Beginners drift toy quadcopters into walls, so each rotor needs a light guard that a flat wall at 45 degrees to the arm, on either side, touches before the blades do, in pushes of about 2 N. Taking the rotor axis as z, the seat on the arm as z = 0 and +x as outward, the seat offers 2.4 mm holes at (0, ±9) and a 1.4 mm screw at (9, 0), round a 4.7 mm column; the propeller sweeps a 66 mm radius, its tips between z = 14 and 17.6 and its roots down to z = 11.6. It must come off with the propeller in place and reach no more than 94 mm from the axis toward either wall; 800,000 are made a year.

A guard that yields and springs back is lighter than one that resists, so I mould it in polypropylene.

The rail is a 2 mm rod on a 67.8 mm radius whose centre lies 7.4 mm outboard of the axis. It runs 51 degrees to each side, past the 45 degrees where a wall touches. From rail to blade tip the gap is 8.2 mm in the middle and 5.7 mm at the ends. The rail reaches 74 mm toward either wall, inside the limit.

Three spokes run out low under the blades, bend upward round the tips and flare into the rail. The root is a half ring, open inboard, so the guard lifts off its pegs and slides out past the column under the propeller. Two 2.2 mm pegs take the twist and one sunk screw holds it down.

The price of slenderness is that a push of about 2 N near the rail's ends may use up the gap to the blades and bend the rail for good; this needs testing.

CAD program (build123d, mm):

```python
"""Guard."""

import functools
import math
from build123d import *

CLEAR_D = 1.8
HEAD_ROOM_D = 3
PEG_D = 2.2
GUARD_Z, GUARD_T, GUARD_ROOT_R, GUARD_ROOT_W, GUARD_WEB_R, GUARD_POST_H, GUARD_PEG_L = 49.4, 2.6, 9, 4.4, 13.4, 3, 2.8
RAIL_R, RAIL_OFFSET, RAIL_Z, RAIL_D, RAIL_SPAN = 67.8, 7.4, 67.3, 2, 51  # the rail's centre lies outboard of the rotor's axis
SPOKE_ANGLE, SPOKE_BEND, SPOKE_LEAN, SPOKE_HOOK = 36.5, 13, 8, 2
SPOKE_ROOT, GUARD_SEAT_T = (4.2, 2.5), 1.1  # width and thickness
SPOKE = [(0, 3.4, 2), (0.3, 2.9, 2), (0.6, 2.3, 1.9), (0.8, 2.2, 1.8), (0.9, 2.5, 1.7), (0.95, 3.2, 1.6), (1, 4.6, 1.5)]
SPOKE_SECTIONS = 40


def rod(d, z0, z1):
    return Solid.make_cylinder(d / 2, abs(z1 - z0), Plane.XY.offset(min(z0, z1)))


def look_up(rows, miss):
    """The row, between two of the given ones, at which miss(row) rises through zero."""
    a, b = next((pair for pair in zip(rows, rows[1:]) if miss(pair[1]) >= 0), rows[-2:])
    part = miss(a) / (miss(a) - miss(b))
    return [u + (v - u) * part for u, v in zip(a, b)]


GUARD_SCREW, GUARD_PEGS = (GUARD_ROOT_R, 0), [(0, GUARD_ROOT_R), (0, -GUARD_ROOT_R)]


def spoke_path(reach):
    """A spoke's middle line in its own upright plane: level, a bend, leaning out, then hooked over to the rail."""
    low, high, lean = GUARD_T / 2, RAIL_Z - GUARD_Z, math.radians(SPOKE_LEAN)
    with BuildLine() as path:
        knee = (reach - SPOKE_HOOK, high - SPOKE_HOOK * 0.8)
        FilletPolyline((0, low), (knee[0] - (knee[1] - low) * math.tan(lean), low), knee, (reach, high), radius=(SPOKE_BEND, 2.5))
    return path.wire()


@functools.cache
def make_guard():
    """The rotor's axis is z, the underside of the root z = 0, and +x points out along the arm."""
    with BuildPart() as guard:
        with BuildSketch():
            with Locations((GUARD_WEB_R - GUARD_ROOT_R - 1, 0)):
                Circle(GUARD_ROOT_R + 1)
            Circle(GUARD_ROOT_R, mode=Mode.SUBTRACT)
            with BuildLine():
                arc = CenterArc((0, 0), GUARD_ROOT_R, -90, 180)
            SlotArc(arc, GUARD_ROOT_W)
        extrude(amount=GUARD_T)
        with Locations(*GUARD_PEGS):
            add(rod(GUARD_ROOT_W - 1.6, 0, GUARD_POST_H))
            add(rod(PEG_D, -GUARD_PEG_L, 0))
        chamfer(guard.edges().group_by(Axis.Z)[0], 0.3)
        for root, angle in zip((*GUARD_PEGS, (GUARD_ROOT_R + 1, 0)), (SPOKE_ANGLE, -SPOKE_ANGLE, 0)):
            run = Vector(RAIL_OFFSET, 0) + Vector(RAIL_R, 0).rotate(Axis.Z, angle) - Vector(root)
            plane = Plane(Vector(root), x_dir=run, z_dir=run.cross(Vector(0, 0, 1)))
            bend = plane * Wire(spoke_path(run.length).edges().sort_by(Axis.X)[1:])
            for place, size in ((Vector(*root, GUARD_T / 2), SPOKE_ROOT), (bend @ 0, SPOKE[0][1:])):
                with BuildSketch(Plane(place, x_dir=-plane.z_dir, z_dir=run)):
                    SlotOverall(*size)
            loft(ruled=True)
            for step in range(SPOKE_SECTIONS + 1):
                part, wide, thick = look_up(SPOKE, lambda row: row[0] - step / SPOKE_SECTIONS)
                ahead, across = bend % part, Vector(0, 1).rotate(Axis.Z, angle) * part ** 8 - plane.z_dir * (1 - part ** 8)
                with BuildSketch(Plane(bend @ part, x_dir=across, z_dir=ahead - across * ahead.dot(across) / across.dot(across))):
                    SlotOverall(wide, thick)
            loft()
        with BuildSketch(Plane((RAIL_OFFSET, 0, 0), x_dir=Vector(1, 0).rotate(Axis.Z, -RAIL_SPAN), z_dir=Vector(0, -1).rotate(Axis.Z, -RAIL_SPAN))):
            with Locations((RAIL_R, RAIL_Z - GUARD_Z)):
                Circle(RAIL_D / 2)
        revolve(axis=Axis((RAIL_OFFSET, 0, 0), (0, 0, 1)), revolution_arc=2 * RAIL_SPAN)
        with Locations((*GUARD_SCREW, GUARD_T)):
            CounterBoreHole(CLEAR_D / 2, HEAD_ROOM_D / 2, GUARD_T - GUARD_SEAT_T)
    return guard.part


result = make_guard()
```
